- Carries the turning half of a drone motor in its bearings, and centres the propeller.
- Datum: the top face of the motor's bell. The bell has a 10 mm bore, 6.2 mm long, and stays on the shaft for good.
- Above it lies the propeller's hub, with a 14 mm bore, 3 mm deep. Screws between hub and bell take the torque.
- Two bearings, 10 by 22 by 6 mm, sit with their upper faces 7 and 25 mm below the datum. The shaft must slide into them.
- Lift pulls the bell upwards with 108 N, and a wave spring between the upper bearing's inner ring and the bell pushes it up with another 25 N. The underside of the lower bearing's inner ring, 31 mm below the datum, must take both.
- A controller lies 36.5 mm below the datum, and a plug stands 9 mm from the axis.
- Up to 6,000 rpm, outdoors, -20 to 50 °C.
- 6,000 a year.

Torque goes straight from bell to hub, so the shaft only has to centre and to hold against lift. 303 stainless turns cleanly and resists rust.

At the top is a 14 mm head, 2 mm high. It centres the hub, and it rests on the bell, so lift can't pull the bell off even if the press fit slips. Under it the seat is 10.04 mm, for the press. The rest is 9.99 mm and slides through both bearings.

A groove of 8 mm diameter takes a DIN 6799 clip, with a 0.5 mm shim between clip and bearing. The groove's shoulder has 28 mm², of which the open clip covers about 70%, so 133 N, lift and spring together, is about 7 MPa. The clip reaches a little over 8 mm from the axis, just clear of the plug, and the shaft ends 2 mm above the controller.

Both seats, the groove and the head's rim are turned in one chucking, so that they share an axis and the propeller runs true. Only the head's top follows.

The part in CadQuery (millimetres):

```python
"""Motor shaft, head up. z = 0 is 39 mm below the datum, the bell's top face."""

import cadquery as cq

TOWER_TOP = 32
BEARING = (10, 22, 6)  # 6900 with C3 clearance
SHAFT_D = BEARING[0] - 0.01
SHAFT_SEAT = BEARING[0] + 0.04
PRELOAD_GAP = 0.8  # for a wave spring, 1.6 high when free, that takes up the stack's tolerance and preloads both bearings through their balls: nothing stands between the inner rings
BELL_TOP = 39
SHAFT_HEAD, SHAFT_END, GROOVE_Z = (14, 2), 4.5, (6.45, 7.5)

BELL_SPIGOT = TOWER_TOP + PRELOAD_GAP


def shaft_profile():
    """The head centres the hub; the seat under it is pressed into the bell; DIN 6799 groove at the foot."""
    r, head, top = SHAFT_D / 2, SHAFT_HEAD[0] / 2 - 0.02, BELL_TOP + SHAFT_HEAD[1]
    return [
        (0, SHAFT_END),
        (r - 0.5, SHAFT_END),
        (r, SHAFT_END + 0.5),
        (r, GROOVE_Z[0]),
        (4, GROOVE_Z[0]),
        (4, GROOVE_Z[1]),
        (r, GROOVE_Z[1]),
        (r, TOWER_TOP + 0.2),
        (SHAFT_SEAT / 2, BELL_SPIGOT - 0.1),
        (SHAFT_SEAT / 2, BELL_TOP),
        (head, BELL_TOP),
        (head, top - 0.4),
        (head - 0.4, top),
        (0, top),
    ]


shaft = cq.Workplane("XZ").polyline(shaft_profile()).close().revolve(360, (0, 0), (0, 1))

result = shaft
```
